Rollers at both ends of a pool robot sweep dirt toward its inlet. Each right-hand half roller carries four of these wearing sleeves, end to end.

- Datum: roller axis, 39.0 mm above the floor.
- Sleeves fill 140 mm between two flanges 46 mm in diameter.
- They sit on two cores that meet in the middle. Each is 40 mm across at its flange and 38.7 mm at its tip, with nine equal splines, 1.3 mm high and 2.5 mm wide at the flange.
- Once the roller is out, changed by hand, without glue or tools.
- Speed: 170 rpm. The tips sweep the floor but must not lift the robot, which weighs about 3 N in water.
- The sweeping rows twist steadily along the roller: anticlockwise toward the outer end, seen from that end. One part must serve all four places.
- Sand, tile, chlorine.
- 320,000 a year.

Soft, wear-resistant sweeping tabs suggest TPU, here at 60 Shore A, injection moulded between two plates that open along the axis, with a pair of slides 2.4 mm thick between them. The slides form the gap between the two tabs of each row. Seen along the axis these tabs overlap by 0.4 to 1.1 mm, so neither plate could draw out of that gap.

The drum is 35 mm long and 46 mm across, level with the flanges. Its 39 mm bore stretches over the thick end of the core, and nine slots take the splines, so it is pushed on and cannot turn.

Fourteen rows of tabs reach a radius of 39.2 mm. That is only 0.2 mm into the floor, so they brush it without lifting the robot. Each tab is 16 mm high, 1.7 mm thick at the root and 1.4 mm at the tip. Every row is cut into two tabs 15 mm long, which bend separately over joints and grit.

The row count also solves the twist. Setting each sleeve two splines further on turns it 80°, while three row pitches are 77.1°. The rows thus gain 2.9° per sleeve. The second ring of tabs stands half of that further round, so the twist runs on evenly with one part.

The model, in CadQuery:

```python
"""Right brush sleeve."""

import math
import cadquery as cq

AXLE_Z = 65
MODULE = 1.5
RING_TEETH = 68
PINION_TEETH = 14
MESH = MODULE * (RING_TEETH - PINION_TEETH) / 2
BRUSH_DIP = 40
BRUSH_Z = AXLE_Z - MESH * math.sin(math.radians(BRUSH_DIP))
BRUSH_R = BRUSH_Z + 0.2  # the soft tips are drawn that far into the floor, which they sweep without lifting the tracks
DRUM_D, FIN_ROWS, SPLINES = 46, 14, 9
FIN_TWIST = 2 * 360 / SPLINES - 3 * 360 / FIN_ROWS  # what the rows gain from sleeve to sleeve, each set two splines further on
SLEEVE = 35
CORE_D = 40
SPLINE = (2.2, 1.3)

hand = 1

fin = [(DRUM_D / 2 - 1, -0.85), (BRUSH_R - 0.01, -0.7), (BRUSH_R - 0.01, 0.7), (DRUM_D / 2 - 1, 0.85)]

splines = (
    cq.Workplane("XY")
    .polarArray(CORE_D / 2, 0, 360, SPLINES)
    .rect(2 * SPLINE[1], SPLINE[0])
    .extrude(SLEEVE)
)
sleeve = (
    cq.Workplane("XY")
    .circle(DRUM_D / 2)
    .circle(CORE_D / 2 - 0.5)
    .extrude(SLEEVE)
    .cut(splines)
)

for ring in (0, 1):
    blade = (
        cq.Workplane("XY", origin=(0, 0, ring * SLEEVE / 2 + 1.2))
        .polyline(fin)
        .close()
        .extrude(SLEEVE / 2 - 2.4)
    )
    for k in range(FIN_ROWS):
        angle = 360 * k / FIN_ROWS + hand * ring * FIN_TWIST / 2
        sleeve = sleeve.union(blade.rotate((0, 0, 0), (0, 0, 1), angle))

result = sleeve
```
